- Middle housing of a vacuum gripper: hangs it from the robot and encloses the vacuum chamber.
- Datum: centre of the tray's top face, x lengthwise, z up.
- Covers of 220 x 80 mm outline meet it at x -39.6 and 73.4; top at z 41.2. Two M4 cover screws enter along x at y ±12, z 30.
- Top threads: robot G1/4 (0, ±29) and M5 (±12.5, ±24); air G1/4 (60.5, -13); gauge G1/8 (45, 15.5); tap M5 (45, -15.5).
- Ejectors, pushed in blind along x at y 0 and ±24, z 20.6: 14 mm sealing bore from x -30, 6 mm nozzle bore from x 69.9. A retaining plate screws on at x -32, y ±12, z 10.5.
- Valve face, x 73.5: M3 at y ±26, z 10 and 31.2, through recesses in the valve unit 8.3 mm across and 4.4 mm deep; supply y -13, z 28; blow-off y 11.3, z 33.
- Tray: M4 from below at x -10, 22, 62, y ±12, through sockets in the tray's top 9.7 mm across and 2 mm deep.
- Loads: 120 N hanging, -0.6 bar inside, 6 bar supply.
- 2,000 a year.

Threads on top, long bores from one end and valve ports at the other suit a moulding with one slide at each end. At 2,000 a year the mould pays. PA6-GF30 gives a stiff shell and a firm grip on brass inserts.

The chamber has 3.6 mm side walls and a 3 mm roof. Vacuum loads that roof with 91 x 73 mm x 0.06 N/mm² = 400 N, so six columns run from it to the tray screws, about 66 N each if the walls take none.

Drafted bores would not seal on O-rings, so the 14 and 6 mm seats are moulded small and reamed. A nozzle arrives blind, some 100 mm beyond the sleeve's mouth, so a 12 mm funnel leads it into each 6 mm seat.

The air, gauge and tap inserts lie under 1.5 mm of plastic on which their fittings seal, so air cannot pass along the brass. Round bosses enter the valve unit and locate it, so its screws need only clamp.

The part in build123d (millimetres):

```python
"""Body."""

from collections import namedtuple
from functools import cache
from math import copysign, radians, tan
from build123d import *

LENGTH, WIDTH = 220, 80
CORNER_R, EDGE_R = 8, 6
DRAFT, BOSS_DRAFT, SEAM_DRAFT = 1, 0.75, 0.5
UNIT_H = 41.2
BODY_X0, BODY_X1 = -39.6, 73.4
RIB_T = 1.6
TRAY_SCREWS = [(x, y) for x in (-10, 22, 62) for y in (-12, 12)]  # each pair beside one of the tray's own cross ribs
SCREW_BOSS_D, SPIGOT_H = 9.4, 2
CORD_D = 1.5
GROOVE_W = 2
GROOVE_DEPTH = 1.15
BODY_WALL, BODY_TOP, CHAMBER_R = 3.6, 3, 4
RECESS_X, CHAMBER_X0, CHAMBER_X1 = -24, -21.4, BODY_X1 - BODY_WALL
MOUNTS, MOUNT_BOSS_D = [(0, -29), (0, 29)], 19
M5_MOUNTS = [(x, y) for x in (-12.5, 12.5) for y in (-24, 24)]
INLET, TAP, GAUGE = (60.5, -13), (45, -15.5), (45, 15.5)
G14, G18, M5 = (13.157, 1.337), (9.728, 0.907), (5, 0.8)  # ISO 228 G1/4 and G1/8, ISO 261 M5: major diameter, pitch
MouldedIn = namedtuple("MouldedIn", "thread band waist length neck sunk")
G14_INSERT, M5_INSERT = MouldedIn(G14, 16.5, 15, 10, 4, 0), MouldedIn(M5, 7, 6, 9.5, 0, 0)
PORT_SKIN, WAIST_L = 1.5, 2
INLET_INSERT = MouldedIn(G14, 18, 16.6, 8.5, 0, PORT_SKIN)
G18_INSERT = MouldedIn(G18, 14, 12.8, 6.5, 0, PORT_SKIN)
TAP_INSERT = MouldedIn(M5, 9, 7.6, 6, 0, PORT_SKIN)
TOP_INSERTS = [(MOUNTS, G14_INSERT), (M5_MOUNTS, M5_INSERT), ([INLET], INLET_INSERT), ([GAUGE], G18_INSERT), ([TAP], TAP_INSERT)]
INSERT_WALL, INSERT_FLOOR = 2.4, 2.2
HeatSet = namedtuple("HeatSet", "thread hole knurl length flange flange_t")
M3_INSERT, M4_INSERT = HeatSet((3, 0.5), 4, 4.6, 6, 5.5, 0.6), HeatSet((4, 0.7), 5.6, 6.3, 8, 7.9, 0.8)
SCREEN_D = 11.4
SCREEN_T = 0.4
INLET_SLOT, INLET_SLOT_Z = (10, 5), 25.5
SUPPLY_D, BLOW_D, SENSE_D = 4.5, 2.5, 4
STUD_D = 8
STUD_H = 4.5
FUNNEL_D, FUNNEL_L, FUNNEL_RIB_PITCH = 12, 4.3, 3.8  # leads each nozzle into its seat
TONGUE = (3, 1.8, 30)  # locates the plug cover
COVER_WALL = 2.4
LIP_PLAY = 0.2
WELLS = [(-12, 30), (12, 30)]
COVER_BOSS_X = BODY_X0 + 0.6
EJECTOR_Z, EJECTOR_YS = UNIT_H / 2, (-24, 0, 24)
COLLAR_X = -30
COLLAR_T = 2
SLEEVE_D, SLEEVE_BORE, SEAT_D, SEAT_X, LEAD_IN = 18.4, 14, 6, 69.9, 0.5
RETAINER_SCREWS = [(-12, 10.5), (12, 10.5)]
RETAINER_BOSS_D = 6.4
FACE_GAP = 0.1  # the block bears on the inserts' flanges
BLOCK_X = BODY_X1 + FACE_GAP
BLOCK_SCREWS = [(y, EJECTOR_Z + dz) for y in (-26, 26) for dz in (-10.6, 10.6)]
VALVE_Y = 11.3
SUPPLY_Z = 28
BLOW_Z = 33
NOZZLE_PORT_RING, SUPPLY_RING, BLOW_RING = 9, 6, 3  # bores of the O-rings between body and block; with 6 bar on, 110 N a screw
FACE_RINGS = [*[(y, EJECTOR_Z, NOZZLE_PORT_RING) for y in EJECTOR_YS], (INLET[1], SUPPLY_Z, SUPPLY_RING), (VALVE_Y, BLOW_Z, BLOW_RING)]
DOWN = (Align.CENTER, Align.CENTER, Align.MAX)


def revolved(*outline):
    """A round body from its half section, given as (diameter, z)."""
    with BuildPart() as body:
        with BuildSketch(Plane.XZ):
            Polygon(*[(d / 2, z) for d, z in outline], align=None)
        revolve(axis=Axis.Z)
    return body.part


def ring(outer, bore, z0, z1):
    return revolved((bore, z0), (outer, z0), (outer, z1), (bore, z1))


def taper(length):
    """What draft adds to a diameter over a length."""
    return 2 * length * tan(radians(BOSS_DRAFT))


def boss(d, tip, root):
    """A drafted boss, d across at its tip."""
    return revolved((0, tip), (d, tip), (d + taper(abs(root - tip)), root), (0, root))


def seat(d, mouth, floor):
    """A drafted hole, d across at its mouth."""
    return revolved((0, mouth), (d, mouth), (d - taper(abs(floor - mouth)), floor), (0, floor))


def slab(x0, x1, y0, y1, z0, z1):
    with BuildPart() as body:
        with Locations((x0, y0, z0)):
            Box(x1 - x0, y1 - y0, z1 - z0, align=Align.MIN)
    return body.part


def rib(length, thickness, tip, root, turn=0):
    """A drafted rib that hangs from z = root."""
    with BuildPart() as body:
        with BuildSketch(Plane.XY.offset(tip)):
            Rectangle(length, thickness, rotation=turn)
        extrude(amount=root - tip, taper=-BOSS_DRAFT)
    return body.part


def along_x(y, z, x=0):
    """A place whose z runs along +x."""
    return Location((x, y, z), (0, 90, 0))


@cache
def skin(inset=0):
    """The outer form that body and covers share."""
    with BuildPart() as body:
        with BuildSketch():
            RectangleRounded(LENGTH - 2 * inset, WIDTH - 2 * inset, CORNER_R - inset)
        extrude(amount=UNIT_H - inset, taper=DRAFT)
        fillet(body.edges().group_by(Axis.Z)[-1], EDGE_R - inset)
    return body.part


def skin_section(inset, z0, x):
    """The cross-section of the skin at x, from z0 up."""
    half = lambda z: WIDTH / 2 - inset - z * tan(radians(DRAFT))
    z1 = UNIT_H - inset
    with BuildSketch(Plane.YZ.offset(x)) as section:
        Polygon((-half(z0), z0), (half(z0), z0), (half(z1), z1), (-half(z1), z1), align=None)
        fillet(section.vertices().group_by(Axis.Y)[-1], EDGE_R - inset)
    return section.sketch


def between(x0, x1):
    return slab(x0, x1, -WIDTH, WIDTH, -UNIT_H, 2 * UNIT_H)


def chamber_outline(grow=0):
    with BuildSketch() as outline:
        with Locations(((CHAMBER_X0 + CHAMBER_X1) / 2, 0)):
            RectangleRounded(CHAMBER_X1 - CHAMBER_X0 + 2 * grow, WIDTH - 2 * BODY_WALL + 2 * grow, CHAMBER_R + grow)
    return outline.sketch


def plug_seam():
    """All that lies beyond the seam of body and plug cover, which leans by the cover's draft."""
    lean = UNIT_H * tan(radians(SEAM_DRAFT))
    with BuildPart() as beyond:
        with BuildSketch(Plane.XZ):
            Polygon((BODY_X1 + 2 * lean, -UNIT_H), (LENGTH, -UNIT_H), (LENGTH, 2 * UNIT_H), (BODY_X1 - lean, 2 * UNIT_H), align=None)
        extrude(amount=WIDTH, both=True)
    return beyond.part


def waist_span(insert):
    return (-insert.neck, 0) if insert.neck else (-(insert.length + WAIST_L) / 2, -(insert.length - WAIST_L) / 2)


@cache
def insert_envelope(insert):
    """The room that a moulded-in insert takes; its top is at z = 0."""
    with BuildPart() as body:
        Cylinder(insert.band / 2, insert.length, align=DOWN)
        add(ring(insert.band + 1, insert.waist, *waist_span(insert)), mode=Mode.SUBTRACT)
    return body.part


def insert_floor(insert):
    return UNIT_H - insert.sunk - insert.length


def heat_set_hole(insert, face, way):
    """For an insert whose flange's face lies at z = face: 1 deeper than the insert, for the melt."""
    return seat(insert.hole, face + way * insert.flange_t, face + way * (insert.length + 1))


@cache
def make_body(stock=0):
    """stock is what the reamers take out of the moulded ejector seats."""
    sleeve, nozzle_seat = SLEEVE_BORE - stock, SEAT_D - stock
    ceiling = UNIT_H - BODY_TOP
    root = ceiling + 1
    funnel_x = SEAT_X - FUNNEL_L
    with BuildPart() as chamber:
        extrude(chamber_outline(), amount=ceiling, taper=DRAFT)
        fillet(chamber.edges().group_by(Axis.Z)[-1], BODY_TOP - 0.5)
    with BuildPart() as body:
        add(skin())
        add(between(BODY_X0, BODY_X1), mode=Mode.INTERSECT)
        add((skin() & between(BODY_X1 - 1, LENGTH)) - plug_seam() - skin(COVER_WALL + 1))  # rim that meets the plug cover
        with Locations(*MOUNTS):  # flat seats that stand out of the rounded edges
            add(boss(MOUNT_BOSS_D, UNIT_H, UNIT_H - EDGE_R))

        # Vacuum chamber, open to the tray
        add(chamber.part, mode=Mode.SUBTRACT)
        for places, insert in TOP_INSERTS:
            for place in places:
                add(boss(insert.band + 2 * INSERT_WALL, insert_floor(insert) - INSERT_FLOOR, root).moved(Location(place)) & skin(1))
        with Locations((INLET[0] + 1.8, INLET[1])):  # wall round the inlet pocket
            add(rib(INLET_SLOT[0] + 8, INLET_SLOT[1] + 4, INLET_SLOT_Z - INSERT_FLOOR, root))
        with Locations(*TRAY_SCREWS):
            add(boss(SCREW_BOSS_D, M4_INSERT.flange_t - SPIGOT_H, root))
        for x, y in TRAY_SCREWS:  # ribs to the end walls; at the valve end they pass beside the blow-off port
            wall, aside = (CHAMBER_X0 - 1, 0) if x < 0 else (CHAMBER_X1 + 1, copysign(2.5, y))
            if abs(wall - x) < 15:
                with Locations(((x + wall) / 2, y + aside)):
                    add(rib(abs(wall - x), RIB_T, 2, root))
        with Locations((TRAY_SCREWS[2][0], 0)):
            add(rib(WIDTH - 2 * BODY_WALL + 1, RIB_T, ceiling - 8, ceiling + 0.2, 90))
        with Locations(*[(funnel_x, y) for y in EJECTOR_YS]), GridLocations(0, FUNNEL_RIB_PITCH, 1, 3), Locations((FUNNEL_L / 2 + 0.5, 0)):
            add(rib(FUNNEL_L + 1, RIB_T, EJECTOR_Z - FUNNEL_D / 2 - 2, root))  # the funnels are sunk in these ribs

        # Exhaust recess with the ejector sleeves and the bosses for cover and retainer
        extrude(skin_section(COVER_WALL, COVER_WALL, BODY_X0), amount=RECESS_X - BODY_X0, taper=BOSS_DRAFT, mode=Mode.SUBTRACT)
        with Locations(*[along_x(y, EJECTOR_Z) for y in EJECTOR_YS]):
            add(boss(SLEEVE_D, COLLAR_X, RECESS_X + 1))
            add(revolved((0, COLLAR_X), (SLEEVE_BORE + 2 * LEAD_IN, COLLAR_X), (sleeve, COLLAR_X + 2 * LEAD_IN + stock),
                         (sleeve, CHAMBER_X0 + 1), (0, CHAMBER_X0 + 1)), mode=Mode.SUBTRACT)
            add(revolved((0, funnel_x - 1), (FUNNEL_D + 0.2, funnel_x - 1), (FUNNEL_D, funnel_x), (nozzle_seat, SEAT_X + stock * FUNNEL_L / (FUNNEL_D - SEAT_D)),
                         (nozzle_seat, BODY_X1), (0, BODY_X1)), mode=Mode.SUBTRACT)
        with Locations(*[along_x(y, z) for y, z in WELLS]):
            add(boss(SCREW_BOSS_D, COVER_BOSS_X + M4_INSERT.flange_t, RECESS_X + 1))
            add(heat_set_hole(M4_INSERT, COVER_BOSS_X, 1), mode=Mode.SUBTRACT)
            add(seat(M4_INSERT.hole - 0.5, BODY_X0, RECESS_X), mode=Mode.SUBTRACT)
        with Locations(*[along_x(y, z) for y, z in RETAINER_SCREWS]):
            add(boss(RETAINER_BOSS_D, COLLAR_X - COLLAR_T, RECESS_X + 1))
            add(seat(2.4, COLLAR_X - COLLAR_T, RECESS_X + 1), mode=Mode.SUBTRACT)

        # Valve face
        with Locations(*[along_x(y, z) for y, z in BLOCK_SCREWS]):
            stud_end = BODY_X1 + STUD_H - M3_INSERT.flange_t
            add(revolved((0, stud_end), (STUD_D - 0.8, stud_end), (STUD_D, stud_end - 0.6), (STUD_D + 0.1, BODY_X1 - 1), (0, BODY_X1 - 1)))
            add(heat_set_hole(M3_INSERT, BODY_X1 + STUD_H, -1), mode=Mode.SUBTRACT)
        for y, z, bore in FACE_RINGS:  # a groove round each nozzle seat, a counterbore at the other ports
            outer = bore + 2 * CORD_D
            with Locations(along_x(y, z)):
                add(ring(outer, outer - 2 * GROOVE_W if bore == NOZZLE_PORT_RING else 0, BLOCK_X - GROOVE_DEPTH, BODY_X1), mode=Mode.SUBTRACT)
        for side in (-1, 1):
            y = WIDTH / 2 - COVER_WALL - LIP_PLAY
            lean = TONGUE[2] * tan(radians(DRAFT))
            with BuildSketch(Plane.YZ.offset(BODY_X1)):
                corners = [(y, 0), (y - lean, TONGUE[2]), (y - lean - TONGUE[1], TONGUE[2]), (y - TONGUE[1], 0)]
                Polygon(*[(side * u, v) for u, v in corners[::side]], align=None)
            extrude(amount=TONGUE[0], dir=(1, 0, 0))

        # Room of the moulded-in inserts, and the fittings' way through the skin
        for places, insert in TOP_INSERTS:
            with Locations(*[(x, y, UNIT_H - insert.sunk) for x, y in places]):
                add(insert_envelope(insert), mode=Mode.SUBTRACT)
                if insert.sunk:
                    add(ring(insert.thread[0] + 0.1, 0, 0, insert.sunk), mode=Mode.SUBTRACT)

        # Air passages
        with Locations(GAUGE, TAP):
            add(ring(SENSE_D, 0, UNIT_H - 13, UNIT_H), mode=Mode.SUBTRACT)
        with Locations(INLET):
            add(ring(SCREEN_D + 0.3, 0, insert_floor(INLET_INSERT) - SCREEN_T, UNIT_H), mode=Mode.SUBTRACT)
        with BuildSketch(Plane.XY.offset(INLET_SLOT_Z)):
            with Locations(INLET):
                SlotOverall(*INLET_SLOT)
        extrude(amount=insert_floor(INLET_INSERT) - INLET_SLOT_Z, taper=-BOSS_DRAFT, mode=Mode.SUBTRACT)
        with Locations(along_x(INLET[1], SUPPLY_Z)):
            add(ring(SUPPLY_D, 0, INLET[0], BODY_X1), mode=Mode.SUBTRACT)
        with Locations(along_x(VALVE_Y, BLOW_Z)):
            add(ring(BLOW_D, 0, CHAMBER_X1 - 1.5, BODY_X1), mode=Mode.SUBTRACT)
        for x, y in TRAY_SCREWS:  # insert seat, cored on up the boss
            under_inlet = x > INLET[0] and y < 0
            with Locations((x, y)):
                add(heat_set_hole(M4_INSERT, -SPIGOT_H, 1), mode=Mode.SUBTRACT)
                add(seat(M4_INSERT.hole - 0.3, 0, INLET_SLOT_Z - 3 if under_inlet else ceiling - 2), mode=Mode.SUBTRACT)
    return body.part


result = make_body()
```
